- Supports the front edge of a battery tray inside a pallet shuttle; the pack weighs 15 kg and is dropped in by hand.
- Heights are from the floor's upper face, widths from the machine's centre line.
- The tray's underside lies at 89. Two M4 screws come down through it 149 each side of the centre and reach 8.2 mm below it.
- In front of the wall stands a cross beam, 40 high, with a flat face to join to; below is the steel floor.
- Leads of 4 mm cross the beam at height 48, one 112 to the left and one 158 to the right. They must pass the wall.
- Dry warehouse; 200 a year.

The screws are 298 apart, but the leads want the space below them, so the wall becomes a T: a foot 200 wide on the floor and a head 340 wide and 25 deep under the tray. The arms begin at 64 above the floor, which leaves 24 mm over the beam for the leads.

Load hardly matters: each arm carries about 37 N of the pack. Thickness comes from the threads, which are tapped into the top edge. In 8 mm plate an M4 hole keeps 2 mm of steel on each side. They are 11 deep, for screws that reach 8.2.

It is laser-cut from S235, with 6 mm radii where the arms leave the foot, then drilled and tapped. It is welded to the floor and the cross beam and coated with them.

CAD program (build123d, mm):

```python
"""Tray wall. The battery tray is screwed down on its top edge; cables pass under its arms. y is up, from 6 below the floor's upper face."""

import math
from build123d import *

PITCH = {3: 0.5, 4: 0.7, 5: 0.8, 6: 1, 8: 1.25, 10: 1.5, 12: 1.75}  # ISO 261 coarse
TUB_T = 4
BELLY_STRIP_SIZE = (796, 80, 2)
FLOOR_Z = BELLY_STRIP_SIZE[2] + TUB_T  # the floor's upper face
WALL_T = 8
TRAY_Z = 95
TONGUE_X = 149
TRAY_WALL_FOOT = 200
TRAY_WALL_HEAD = (340, 25)
TRAY_THREAD_L = 11
SIDES = (1, -1)


def outline(*corners):
    """A face through corners (x, y) or (x, y, radius)."""
    with BuildSketch() as flat:
        with BuildLine():
            Polyline(*[corner[:2] for corner in corners], close=True)
        make_face()
        for x, y, radius in (corner for corner in corners if len(corner) == 3):
            fillet(flat.vertices().sort_by_distance((x, y, 0))[0], radius)
    face = flat.sketch.face()
    return face if face.normal_at().Z > 0 else -face


def mirrored(*corners):
    """The corners of a right half, followed by those of the left."""
    return [*corners, *[(-corner[0], *corner[1:]) for corner in reversed(corners)]]


def half_section(*corners):
    """Corners (radius, z) of a turned piece, to be revolved about z."""
    return Plane.XZ * outline(*corners)


def blind_thread(size, depth):
    """The room of a tapped hole below z = 0, drilled three pitches deeper."""
    core, deep = (size - PITCH[size]) / 2, depth + 3 * PITCH[size]
    with BuildPart() as room:
        revolve(half_section((0, 0), (size / 2, 0), (size / 2, -depth), (core, -depth), (core, -deep), (0, -deep - core * math.tan(math.radians(20)))))
    return room.part


def facing(point, way, across=None):
    """A place whose z points that way."""
    return Location(Plane(point, across or ((0, 1, 0) if way[0] else (1, 0, 0)), way))


foot, head, neck = TRAY_WALL_FOOT / 2, TRAY_WALL_HEAD[0] / 2, TRAY_Z - TRAY_WALL_HEAD[1]
with BuildPart() as wall:
    with BuildSketch():
        add(outline(*mirrored((foot, FLOOR_Z), (foot, neck, 6), (head, neck, 4), (head, TRAY_Z, 2))))
    extrude(amount=WALL_T)
    with Locations(*[facing((side * TONGUE_X, TRAY_Z, WALL_T / 2), (0, 1, 0)) for side in SIDES]):
        add(blind_thread(4, TRAY_THREAD_L), mode=Mode.SUBTRACT)

result = wall.part
```
